- A short pivot pin that lets a block tilt ±37.5° in an upright cheek.
- Datum: the block's side face. The block has a 6 mm bore there, open for 20 mm.
- The bearing in the cheek is 6 × 19 × 6 mm, with an inner ring about 10 mm across. Its near face must sit 1 mm out from the datum, and this pin sets that distance.
- The cheek's outer face is 9 mm from the datum; leads pass outside it.
- The bearing slides on and off when the cheek is fitted or removed.
- Worst load: about 305 N across the pin at the bearing's middle, 4 mm from the datum.
- Dry room; one per rig, 60 a year.

The pin must stay tight in the block and let the bearing slide, so its two ends differ. The inner end is 6.025 mm, pressed 12 mm deep. The outer end is 5.99 mm, a sliding fit in the inner ring.

Between them a collar, 9 mm across and 1 mm thick, stops the pin at the right depth and spaces the bearing. It is smaller than the inner ring, so it cannot rub on the outer one.

The journal runs 7 mm past the collar: 6 for the bearing and 1 for the chamfered tip. It ends 1 mm inside the cheek, away from the leads.

Bending at the block's face is 305 × 4 / 21.2 = 58 MPa, far below the 240 or so at which 303 yields. 303 turns cleanly and does not rust in the hand, so the pin needs no plating that would upset its fits. It is one lathe job from bar.

The model, in build123d:

```python
"""Rear trunnion."""

from build123d import *

EDGE = 0.5
TILT_BEARING = (6, 19, 6)  # 626
JOURNAL_FIT = 0.01  # g6: a journal slides into its inner ring
CHEEK_Y = 32
BLOCK_Y = 31
TRUNNION_GRIP, PRESS_FIT, NOSE_D = 12, 0.025, 9
REAR_COLLAR = CHEEK_Y - BLOCK_Y
REAR_JOURNAL = TILT_BEARING[2] + 1
ON_BASE = (Align.CENTER, Align.CENTER, Align.MIN)
HANGING = (Align.CENTER, Align.CENTER, Align.MAX)


def rim(part, end):
    """The outer edges of the top (-1) or bottom (0) face."""
    return part.faces().filter_by(Plane.XY).sort_by(Axis.Z)[end].outer_wire().edges()


collar = REAR_COLLAR
journal = REAR_JOURNAL

with BuildPart() as pin:
    Cylinder((TILT_BEARING[0] + PRESS_FIT) / 2, TRUNNION_GRIP, align=HANGING)
    Cylinder(NOSE_D / 2, collar, align=ON_BASE)
    Cylinder((TILT_BEARING[0] - JOURNAL_FIT) / 2, collar + journal, align=ON_BASE)
    chamfer(rim(pin, 0) + rim(pin, -1), EDGE)

result = pin.part
```
